6,000 a year of a small link, used in pairs, to anchor the rocking handle socket of a hand pump.

Datum: the lower pin, which is fixed in the pump's base. The upper pin is 80 mm above it and carries the socket's two ears, which rock between the links. Pins are 6.9 mm. The ears' lower edge runs 8 mm below the line of their own pins and reaches 34 mm past the upper pin. The socket must stop when the handle is 30° above level. The links then lean 2.7°, so the ears stand at 32.7° to them. A cross pin through both links is to be the stop.

Pumping pulls each link with 2.4 kN at most. A hand lifting hard against the stop can load its pin with about 5 kN. Expect oil and damp.

Two 7.3 mm holes 80 mm apart make the link, and a third makes the stop. I place the stop 28 mm out along the ears, well within their 34 mm. Its centre is 8 + 3.45 = 11.45 mm below the ears' pin line. Turned through 32.7°, that falls 17.4 mm to the side and 55.2 mm above the lower pin.

So the outline is a strip with a shoulder on one side that carries the third hole. Corners are rounded at 7 mm.

I use 3.04 mm S355. At the lower eye about 10 mm of width is left beside the hole, and 2.4 kN gives some 75 MPa. At the stop, each link takes half of the 5 kN and bears at about 120 MPa.

It is laser cut, tumbled and painted. Both links of a pair are the same piece, since a flat profile can face either way.

The model, in CadQuery:

```python
"""Link."""

from math import asin, cos, degrees, radians, sin
import cadquery as cq

THIN = 3.04
ARM = 28
LINK_L = 80
LINK_R = 8
PUMP_UP = 30
EAR_R = 8
EAR_TAIL = 28
PIN_D = 6.9
PIN_HOLE = 7.3
FOLD = PUMP_UP + degrees(asin(ARM * (1 - cos(radians(PUMP_UP))) / LINK_L))  # socket against links, handle up
STOP = cq.Vector(
    EAR_TAIL * cos(radians(FOLD)) - (EAR_R + PIN_D / 2) * sin(radians(FOLD)),
    -EAR_TAIL * sin(radians(FOLD)) - (EAR_R + PIN_D / 2) * cos(radians(FOLD)),
)  # from the knuckle to the pin that the ears' tails then meet


def flat(thickness, corners, holes):
    """A plate from corners (x, y, radius) and holes (x, y, d)."""
    plate = cq.Workplane("XY").polyline([c[:2] for c in corners]).close().extrude(thickness)
    for x, y, r in corners:
        plate = plate.edges("|Z").edges(cq.selectors.NearestToPointSelector((x, y, thickness / 2))).fillet(r)
    for x, y, d in holes:
        plate = plate.cut(cq.Workplane("XY").center(x, y).circle(d / 2).extrude(thickness))
    return plate


x, y, top, r = STOP.x, LINK_L + STOP.y, LINK_L + LINK_R, LINK_R - 1
corners = [(-LINK_R, -LINK_R, r), (r, -LINK_R, r), (x + LINK_R + 3, y, r), (r, top, r), (-LINK_R, top, r)]

result = flat(THIN, corners, [(0, 0, PIN_HOLE), (0, LINK_L, PIN_HOLE), (x, y, PIN_HOLE)])
```
